180 of these sheets, stacked 90 mm long, make the rotor core of a servo motor, so 1.8 million are needed a year. The core sits on a ground 32.08 mm shaft seat with a 6 mm keyway, whose floor is 13.7 mm from the axis, and passes on 29.4 Nm. It carries two rows of ten bonded magnets, each 14.6 mm wide with a flat base 24 mm from the axis and square sides 1.6 mm high. The second row must stand 3° round from the first. A band holds the magnets down at up to 5000 rpm, but they must be placed sideways before it is wound. The whole rotor should stay below 9 kg cm².

One sheet can serve both rows if its ten flats lie 1.5° off the key. The rear half of the core is the same pack turned over, and the two rows then differ by 3°. That saves a second die.

The sheet is stamped from M400-50A and bonded into packs. Its bore is 32.02 mm, ±0.035 mm, which leaves 0.025 to 0.095 mm of interference on the nominal seat. A 5.9 mm tab enters the keyway and fixes the angle.

Each flat is 14.7 mm wide. Between the flats, low nibs out to 25.8 mm radius stand about 0.7 mm above the magnets' bases and place them sideways.

Ten 4 mm holes at 20.5 mm radius remove some 87 g over the full core, worth 0.087 × 2.05² = 0.37 kg cm². They leave 2.5 mm of steel to the bore.

The model, in FreeCAD:

```python
"""Rotor lamination. The poles lie half the stagger off the tab, so the rear pack is the front one turned over."""

import FreeCAD as App
import Part
from FreeCAD import Vector

SHEET = 0.5
POLES = 10
ROTOR_FLAT = 24
ROTOR_NIB_R = 25.8
MAGNET_W = 14.6
LIGHTENING_R, LIGHTENING_HOLE = 20.5, 4  # keep the inertia low
STAGGER = 3
TAB_W, TAB_R = 5.9, 14
CORE_SEAT_D, CORE_FIT = 32, 0.08  # together the shaft's ground seat, 32.08 mm
SHEET_FIT = 0.06  # the two bonded packs are warmed to 180 C and pressed on the same seat


def polar(shape, start):
    return [shape.rotated(Vector(0, 0, 0), Vector(0, 0, 1), start + i * 360 / POLES) for i in range(POLES)]


def rotor_outline():
    width = MAGNET_W + 0.1
    flat = Part.makeBox(4, width, SHEET, Vector(ROTOR_FLAT, -width / 2, 0))
    return Part.makeCylinder(ROTOR_NIB_R, SHEET).cut(polar(flat, 90 + STAGGER / 2))


def rotor_bore():
    bore = Part.makeCylinder((CORE_SEAT_D + CORE_FIT - SHEET_FIT) / 2, SHEET)
    tab = Part.makeBox(TAB_W, 4, SHEET, Vector(-TAB_W / 2, TAB_R, 0))
    tab = tab.makeFillet(0.5, [e for e in tab.Edges if e.BoundBox.ZLength > SHEET / 2])
    return bore.cut(tab)


lamination = rotor_outline().cut(rotor_bore())
hole = Part.makeCylinder(LIGHTENING_HOLE / 2, SHEET, Vector(LIGHTENING_R, 0, 0))
lamination = lamination.cut(polar(hole, 90))

result = lamination.removeSplitter()
Part.show(result)
```
